- Link between a welding robot's shoulder and the twist joint above it. 400 a year.
- Datum: shoulder axis (y) in the robot's middle plane; z up the arm, x forward, mm.
- Shoulder reducer: face y −93, spigot Ø122 × 3, eight M12 on Ø96, pin Ø10 at x 48.
- Twist reducer: axis x 0, y −134; face z 277, spigot Ø98 × 3, six M8 on Ø72, pin Ø10 at y −98. Under it a cable tube flange, Ø58 × 3.
- Cable trunk Ø22 enters low on the right, is clamped at z 168, y −138, and leaves up the tube.
- Twist motor's plugs: closed space behind the arm, z 150 to 250.
- Hose clamp on the right, z 169.
- Zero gauges, 5 wide, drop into notches in the rims of both joints and their neighbours: at the shoulder 30° above forward, at the twist joint on the left.
- Crash damper Ø32 on the turret, 140 below the shoulder axis at y −101, facing forward; met at 148° of forward swing, square at 153°, 37 kN.
- Loads: 1.2 kN·m at the shoulder, 0.9 kN·m sideways.

The shoulder motor lifts this link, so it is aluminium, A356 in T6. Its tunnel, plug box and offset joints make it a cored sand casting.

The middle is a closed box, 110 mm wide and about 98 deep, with walls of roughly 8 to 12 mm. The trunk runs inside it. A side window, closed by a cover that carries the hose clamp, gives access to the trunk's clamp and lets in the twist joint's screws, which a long driver tightens from below, through the trunk's mouth.

The hub is 21 mm thick at its rim and 15 mm under the screws. Eight M12 at 45 kN hold 8 × 45 × 0.15 × 0.048 = 2.6 kN·m by friction, twice the load. The twist joint's deck has the same two thicknesses.

The trunk's mouth, 88 mm wide, weakens the root, so its corners have 25 mm radii. Stress there is estimated at ±58 MPa, near the fatigue limit, and is to be tested.

A cast dog, 40 mm wide, meets the damper. Its face leans 27°, so it stands square at 153°.

The part in build123d (millimetres):

```python
"""Lower arm bottom. J2 is the shoulder joint, J7 the twist joint above it."""

import math
from collections import namedtuple
from functools import cache
from build123d import *

TWIST_Y = -134  # J7 runs along the lower arm, to the right of the middle plane
TWIST = (0, TWIST_Y)
MIDDLE = (0, 0)
STOCK = 3  # on the machined faces of castings
DRAFT = 1.5
LEAD_IN = 0.6


def polar(centre, radius, angle):
    return (centre[0] + radius * math.cos(math.radians(angle)), centre[1] + radius * math.sin(math.radians(angle)))


def ring(centre, circle, count, start=0):
    return [polar(centre, circle / 2, start + 360 * k / count) for k in range(count)]


HUB2_R, HUB2_IN, HUB2_OUT = 84, -90, -108
BARREL_R = 70
J7_DECK_UNDER = 262
J7_DECK = 280
POCKET_Y = -68  # face of the junction box behind the bottom half
ARM_SIDE_Y = -190  # face of the side covers


def spot(axis, u, v, w):
    return Vector(*{"X": (w, u, v), "Y": (u, w, v), "Z": (u, v, w)}[axis[-1]])


def corners(points, inset=0):
    """For each corner of an outline that is drawn in by inset: where its arc starts, its middle, its end, and its signed radius."""
    found = []
    for before, here, after in zip(points[-1:] + points[:-1], points, points[1:] + points[:1]):
        p = complex(*here[:2])
        a, b = p - complex(*before[:2]), complex(*after[:2]) - p
        a, b = a / abs(a), b / abs(b)
        turn = math.atan2((b / a).imag, (b / a).real)
        inward = 1j * (a + b) / abs(a + b)
        p += inward * inset / math.cos(turn / 2)
        r = math.copysign(max(here[2] - inset * math.copysign(1, turn), 0.5), turn) if here[2:] and here[2] else 0
        reach = r * math.tan(turn / 2)
        found.append((p - a * reach, p + inward * r * (1 / math.cos(turn / 2) - 1), p + b * reach, r))
    return found


def outline(axis, points, w, inset=0):
    arcs = [[spot(axis, p.real, p.imag, w) for p in arc[:3]] for arc in corners(points, inset)]
    edges = []
    for (start, middle, end), following in zip(arcs, arcs[1:] + arcs[:1]):
        if (end - start).length > 1e-6:
            edges.append(Edge.make_three_point_arc(start, middle, end))
        if (following[0] - end).length > 1e-6:
            edges.append(Edge.make_line(end, following[0]))
    return Wire(edges)


def rect(u0, u1, v0, v1, r=0):
    return [(u0, v0, r), (u1, v0, r), (u1, v1, r), (u0, v1, r)]


def swung(points, angle, centre=MIDDLE):
    """An outline or a list of places, turned about its origin and set down at centre."""
    turned = [complex(*p[:2]) * complex(*polar(MIDDLE, 1, angle)) + complex(*centre) for p in points]
    return [(q.real, q.imag, *p[2:]) for p, q in zip(points, turned)]


def pad(axis, points, a, b, draft=0, edge=0):
    """An outline at level a, extruded to b with draft, and rounded there."""
    with BuildPart() as solid:
        if draft:
            loft([Face(outline(axis, points, a)), Face(outline(axis, points, b, abs(b - a) * math.tan(math.radians(draft))))], ruled=True)
        else:
            extrude(Face(outline(axis, points, a)), amount=abs(b - a), dir=spot(axis, 0, 0, b - a).normalized())
        if edge:
            fillet(solid.faces().sort_by(Axis((0, 0, 0), spot(axis, 0, 0, b - a)))[-1].edges(), edge)
    return solid.part


def spun(axis, centre, profile):
    """A profile of corners (radius, w, rounding), revolved about the axis through centre."""
    flat = outline("Y", profile, 0)
    frame = Plane(spot(axis, *centre, 0), x_dir=spot(axis, -0.6, -0.8, 0), z_dir=spot(axis, 0, 0, 1))
    with BuildPart() as solid:
        revolve(frame * Face(flat), Axis(frame.origin, frame.z_dir))
    return solid.part


def rod(axis, centre, d, a, b):
    return Solid.make_cylinder(d / 2, abs(b - a), Plane(spot(axis, *centre, min(a, b)), z_dir=spot(axis, 0, 0, 1)))


def flow(axis, rows, section, count=18):
    """A smooth body through rows (w, sizes...), lofted at even steps on curves that never overshoot them."""
    rates = [[(q - p) / (b[0] - a[0]) for p, q in zip(a, b)] for a, b in zip(rows, rows[1:])]
    slopes = [rates[0], *([2 * p * q / (p + q) if p * q > 0 else 0 for p, q in zip(a, b)] for a, b in zip(rates, rates[1:])), rates[-1]]
    wires = []
    for i in range(count):
        w = rows[0][0] + (rows[-1][0] - rows[0][0]) * i / (count - 1)
        k = max(j for j in range(len(rates)) if rows[j][0] <= w)
        h = rows[k + 1][0] - rows[k][0]
        t = (w - rows[k][0]) / h
        sizes = [(1 + 2 * t) * (1 - t) ** 2 * a + t * (1 - t) ** 2 * h * p + t * t * (3 - 2 * t) * b + t * t * (t - 1) * h * q
                 for a, b, p, q in zip(rows[k], rows[k + 1], slopes[k], slopes[k + 1])]
        wires.append(outline(axis, section(*sizes[1:]), w))
    return Solid.make_loft(wires)


def blend(form, solid, radius, above=-math.inf):
    """Adds a solid to the form that is being built, with a fillet wherever the two meet above that height."""
    add(solid)
    fillet([e for e in form.edges(Select.NEW) if e.center().Z > above], radius)


Cut = namedtuple("Cut", "kind name side where d top floor pitch", defaults=[0])
PITCH = {3: 0.5, 4: 0.7, 5: 0.8, 6: 1, 8: 1.25, 10: 1.5, 12: 1.75, 16: 2}
CLEAR = {3: 3.4, 4: 4.5, 5: 5.5, 6: 6.6, 8: 9, 10: 11, 12: 13.5, 16: 18}
HEAD = {3: 5.5, 4: 7, 5: 8.5, 6: 10, 8: 13, 10: 16, 12: 18}
FLARE = 30  # degrees a side


def face(name, side, points, top, floor):
    return Cut("face", name, side, points, 0, top, floor)


def pocket(name, side, points, top, floor):
    return Cut("pocket", name, side, points, 0, top, floor)


def sink(name, side, places, d, top, floor):
    return Cut("sink", name, side, places, d, top, floor)


def bore(name, side, centre, d, top, floor):
    """A fine-bored seat with a lead-in."""
    return Cut("bore", name, side, [centre], d, top, floor)


def drill(name, side, places, d, top, floor):
    return Cut("drill", name, side, places, d, top, floor)


def ream(name, side, places, d, top, floor):
    return Cut("ream", name, side, places, d, top, floor)


def tap(name, side, places, d, top, depth, pitch=None):
    return Cut("tap", name, side, places, d, top, top - depth * (1 if side[0] == "+" else -1), pitch or PITCH[d])


def back_face(name, side, centre, d, top, floor):
    """A flat on the far side of a wall, cut through the hole in its middle."""
    return Cut("back", name, side, [centre], d, top, floor)


def tap_drill(cut):
    return round(cut.d - cut.pitch + 0.001, 1)


def cutters(cuts):
    """The solids that a list of machined features takes away."""
    solids = []
    for cut in cuts:
        out, r = 1 if cut.side[0] == "+" else -1, cut.d / 2
        if not cut.d:
            solids.append(pad(cut.side, cut.where, cut.floor, cut.top + out))
            continue
        profile = [(r, cut.top + out / 2), (r, cut.floor), (0, cut.floor)]
        if cut.kind == "bore":
            profile[:1] = [(r + LEAD_IN + 0.1, cut.top + out * 0.1), (r, cut.top - out * LEAD_IN)]
        if cut.kind == "drill":
            profile[-1] = (0, cut.floor - out * r * math.tan(math.radians(20)))
        if cut.kind == "back":
            profile[0] = (r, cut.top)
        if cut.kind == "flare":
            slope = math.tan(math.radians(FLARE))
            profile[:2] = [(r - slope, cut.top + out), (r + slope * abs(cut.top - cut.floor), cut.floor)]
        if cut.kind == "tap":
            core, end = tap_drill(cut) / 2, cut.floor - out * 2 * cut.pitch
            profile[-1:] = [(core, cut.floor), (core, end), (0, end - out * core * math.tan(math.radians(20)))]
        shape = spun(cut.side, MIDDLE, [(0, profile[0][1]), *profile])
        solids += [Pos(spot(cut.side, *place, 0)) * shape for place in cut.where]
    return solids


Cycloid = namedtuple("Cycloid", "bought ratio od flange nose pilot depth case_holes case_screw carrier out carrier_holes carrier_screw tube sleeve grams")
CYCLOIDS = {
    "J1": Cycloid("hollow cycloidal reducer 222, 32.5 to 1, 490 N m", 32.5, 222, 20, 20, 182, 18, ring(MIDDLE, 204, 8, 22.5), 10, 150, 46,
                  ring(MIDDLE, 120, 10, 18), 10, 50, 27, 14600),
    "J2": Cycloid("cycloidal reducer 172, 141 to 1, 600 N m", 141, 172, 26, 0, 136, 32, ring(MIDDLE, 155, 12, 15), 8, 122, 31, ring(MIDDLE, 96, 8, 22.5), 12, 0,
                  0, 8900),
    "J7": Cycloid("hollow cycloidal reducer 140, 75 to 1, 180 N m", 75, 140, 22, 0, 112, 22, ring(MIDDLE, 126, 8, 22.5), 6, 98, 27,
                  [polar(MIDDLE, 36, a + b) for a in (0, 180) for b in (-27, 0, 27)], 8, 40, 29, 4600),
    "J3": Cycloid("cycloidal reducer 134, 121 to 1, 245 N m", 121, 134, 20, 0, 104, 28, ring(MIDDLE, 120, 8, 22.5), 6, 92, 25, ring(MIDDLE, 66, 6), 10, 0, 0,
                  3800)}
SPIGOT = 3  # how deep a carrier sits in its link
PIN_D = 10


def pin_holes(c):
    """A carrier's two dowel holes, in the widest gaps of its bolt circle."""
    pairs = [ring(MIDDLE, 2 * math.hypot(*c.carrier_holes[0]), 2, start) for start in (0, 90)]
    return max(pairs, key=lambda pair: round(min(math.dist(pair[0], hole) for hole in c.carrier_holes)))


Saddle = namedtuple("Saddle", "d rise screw")
SADDLES = {"Trunk saddle": Saddle(17, 11, 4), "Loom saddle": Saddle(14, 10, 4), "Conduit saddle": Saddle(21, 34, 5), "Sleeve saddle": Saddle(23, 13.5, 5),
           "Hose saddle": Saddle(12, 8, 4),
           "Branch saddle": Saddle(9, 7, 4), "Tall branch saddle": Saddle(9, 34, 4), "Lead saddle": Saddle(5, 5, 3), "Tall lead saddle": Saddle(5, 28, 3)}


def ears(saddle, centre=MIDDLE, along=0):
    """A saddle's two screws, when its cable runs at the angle along."""
    return ring(centre, saddle.d + 5 + HEAD[saddle.screw], 2, along + 90)


J2_STOP_R = 140
J2_STOP_Y = -101
J2_STOP_HALF = 20
BOTTOM_ROWS = [(-20, -76, 76, -104, -93, 4, 0), (15, -76, 76, -122, -93, 7, 8), (55, -70, 70, -156, -93, 10, 22), (95, -60, 60, -180, -92, 14, 20),
               (140, -55, 55, -186, -90, 16, 4),
               (205, -55, 55, -186, -87, 18, 0), (240, -59, 59, -191, -78, 36, 0), (J7_DECK + STOCK, -68, 68, -202, -66, 63, 0)]
J2_DOG, J2_DOG_LEAN, J2_DOG_FACE = swung(rect(-J2_STOP_HALF, J2_STOP_HALF, -22, 23, 11), 0, (J2_STOP_Y, J2_STOP_R)), 27, 15
JUNCTION = [(-124, 168, 14), (-46, 128, 6), (-46, 268, 6), (-124, 268, 14)]
BOTTOM_SIDE = rect(-42, 42, 140, 228, 10)


def arm_section(x0, x1, y0, y1, r, taper):
    return [(x0, y0 + taper, r), (x1, y0, r), (x1, y1, r), (x0, y1, r)]


@cache
def bottom_form():
    with BuildPart() as form:
        add(flow("Z", BOTTOM_ROWS, arm_section))
        blend(form, pad("Y", JUNCTION, POCKET_Y + STOCK, -140, DRAFT, 8), 6)  # junction box
        add(spun("Y", MIDDLE, [(0, -230), (80, -230), (64, HUB2_OUT - 1, 6), (0, HUB2_OUT - 1)]), mode=Mode.SUBTRACT)  # scoop round the hub screws
        add(spun("Y", MIDDLE, [(0, HUB2_OUT - STOCK), (HUB2_R, HUB2_OUT - STOCK, 7), (HUB2_R + 1, HUB2_IN + STOCK), (0, HUB2_IN + STOCK)]))
        add(pad("Y", BOTTOM_SIDE, -165, ARM_SIDE_Y - STOCK))  # seat of the side cover
        dog = Rot(0, J2_DOG_LEAN, 0) * pad("X", J2_DOG, -42, J2_DOG_FACE, DRAFT, 2)
        add(dog & pad("X", rect(-130, -70, 80, 180), 38, 100))  # meets the J2 damper
    return form.part


Casting = namedtuple("Casting", "form rooms cuts")


def carrier_pin(joint, centre):
    return swung(pin_holes(CYCLOIDS[joint])[:1], 0, centre)


def zero_notch(side, centre, r, angle, level):
    notch = swung(rect(r - 4, r + 8, -ZERO_GAUGE / 2, ZERO_GAUGE / 2, 2), angle, centre)
    return pocket("zero notch", side, notch, level, level - (4 if side[0] == "+" else -4))


ZERO_GAUGE = 5
J2_ZERO_AT = 30
TUBE_FLANGE, CABLE_WAY = {"J1": 62, "J7": 58}, 52
ARM_SCREW, ARM_SCREW_X = (-147, 254), 59  # it fills a mounting hole in the front
JUNCTION_SCREWS = [(-116, 174), (-54, 144), (-54, 260), (-114, 258)]
BOTTOM_SIDE_SCREWS = [(x, z) for x in (-32, 32) for z in (148, 220)]
BOTTOM_CLAMP = (0, 168)
CLAMP_Y = -104
CONDUIT = SADDLES["Conduit saddle"]


def clamp_pad(centre):
    return pad("Y", swung(rect(-27, 27, -10, 10, 4), 0, centre), -90, CLAMP_Y, DRAFT)


def bottom_rooms():
    tunnel = [(30, -46, 46, -156, -110, 8, 0), (95, -45, 45, -172, -109, 8, 16), (140, -46, 46, -178, -101, 10, 4), (205, -47, 47, -178, -95, 12, 0),
              (J7_DECK_UNDER - STOCK, -52, 52, -186, -82, 40, 0)]
    return [flow("Z", tunnel, arm_section, 10) - clamp_pad(BOTTOM_CLAMP), rod("Z", TWIST, 46, 250, 310),
            pad("Y", rect(-33, 33, 157, 211, 8), ARM_SIDE_Y - 30, -160),
            pad("Y", [(-112, 184, 10), (-60, 156, 6), (-60, 252, 10), (-112, 252, 16)], -132, POCKET_Y + 30),
            pad("X", rect(-128, -100, 190, 240, 10), -70, -30),
            pad("Y", rect(-44, 44, 45, 100, 25), -200, -140)]


BOTTOM = Casting(bottom_form, bottom_rooms, [
    sink("hub face", "+Y", [MIDDLE], 180, HUB2_IN + STOCK, HUB2_IN), bore("carrier seat", "+Y", MIDDLE, CYCLOIDS["J2"].carrier, HUB2_IN, HUB2_IN - SPIGOT),
    drill("hub screws", "+Y", CYCLOIDS["J2"].carrier_holes, CLEAR[12], HUB2_IN - SPIGOT, HUB2_OUT - 4),
    ream("carrier dowel", "+Y", carrier_pin("J2", MIDDLE), PIN_D, HUB2_IN - SPIGOT, HUB2_OUT - 1), zero_notch("+Y", MIDDLE, HUB2_R, J2_ZERO_AT, HUB2_IN),
    pocket("junction cover seat", "+Y", rect(-134, -40, 116, 278, 10), POCKET_Y + STOCK, POCKET_Y),
    tap("junction cover", "+Y", JUNCTION_SCREWS, 4, POCKET_Y, 9),
    face("J7 face", "+Z", swung(rect(-72, 72, -72, 72), 0, TWIST), J7_DECK + STOCK, J7_DECK),
    bore("J7 carrier seat", "+Z", TWIST, CYCLOIDS["J7"].carrier, J7_DECK, J7_DECK - SPIGOT),
    bore("guard tube seat", "+Z", TWIST, TUBE_FLANGE["J7"], J7_DECK - SPIGOT, J7_DECK - 6),
    sink("cable way", "+Z", [TWIST], CABLE_WAY, J7_DECK - 6, J7_DECK_UNDER - STOCK - 1),
    back_face("seat of the J7 carrier screws", "+Z", TWIST, 90, J7_DECK_UNDER, J7_DECK_UNDER - STOCK - 1),
    ream("J7 carrier dowel", "+Z", carrier_pin("J7", TWIST), PIN_D, J7_DECK - SPIGOT, J7_DECK_UNDER - 1), zero_notch("+Z", TWIST, BARREL_R - 3, 90, J7_DECK),
    drill("J7 carrier screws", "+Z", swung(CYCLOIDS["J7"].carrier_holes, 0, TWIST), CLEAR[8], J7_DECK - SPIGOT, J7_DECK_UNDER - 1),
    sink("seat of the hub screws", "-Y", [MIDDLE], 123, HUB2_OUT - 5, HUB2_OUT),
    pocket("side cover seat", "-Y", rect(-48, 48, 132, 231, 10), ARM_SIDE_Y - STOCK, ARM_SIDE_Y), tap("side cover", "-Y", BOTTOM_SIDE_SCREWS, 4, ARM_SIDE_Y, 9),
    tap("trunk saddle", "-Y", ears(CONDUIT, BOTTOM_CLAMP, 90), 5, CLAMP_Y, 9),
    sink("screw seat", "+X", [ARM_SCREW], 10, ARM_SCREW_X + 5, ARM_SCREW_X), tap("mounting hole", "+X", [ARM_SCREW], 5, ARM_SCREW_X, 11)])
form = BOTTOM.form()
rooms = BOTTOM.rooms()
cuts = BOTTOM.cuts

with BuildPart() as piece:
    add(form)
    for room in rooms:
        add(room, mode=Mode.SUBTRACT)
    for cut in cuts:
        add(cutters([cut]), mode=Mode.SUBTRACT, clean=False)

result = piece.part
```
